- At the knee of a small folding mast, a side plate is clamped on the end of the hinge pin. This part passes the screw's force to the plate.
- Datum: the plate's outer face, 0.
- Plate: 6.35 thick, hole Ø8, rounded end of 13 mm radius with a 1 mm chamfer.
- Pin: its end lies 0.25 below the face and has an M4 thread 8 deep. A shoulder behind the plate takes the clamping force.
- Screw: M4 × 10 button head, 7.6 across.
- The joint turns slowly, gets wet, and is close to hands and cables.
- 50 a year.

The screw's head is 7.6 mm across and the plate's hole is 8 mm. Without a cap the head would slip into the hole and clamp nothing.

A plain disc does the job, turned from 6061 bar and anodised. It is 21 mm across, which stays on the flat 24 mm that the plate's chamfer leaves, and spreads the force well beyond the hole.

The thickness is 3 mm. The M4 × 10 screw then still enters the pin by 10 - 3 - 0.25 = 6.75 mm, inside the 8 mm of thread. Because the pin ends below the face, the disc bears on the plate only.

The hole is 4.5 mm, and the outer edge has a 1 mm chamfer so that fingers and cables slide past.

CAD program (CadQuery, mm):

```python
"""Knee cap."""

import cadquery as cq

CLEAR = {2: 2.4, 2.2: 2.6, 2.5: 2.9, 2.9: 3.4, 3: 3.4, 3.5: 4, 4: 4.5, 5: 5.5, 6: 6.6, 10: 10.2}
PIVOT_SEAT = 3

cap = (
    cq.Workplane("XY")
    .circle(21 / 2)
    .extrude(PIVOT_SEAT)
    .faces(">Z")
    .edges()
    .chamfer(1)
    .faces(">Z")
    .workplane()
    .hole(CLEAR[4])
)

result = cap
```
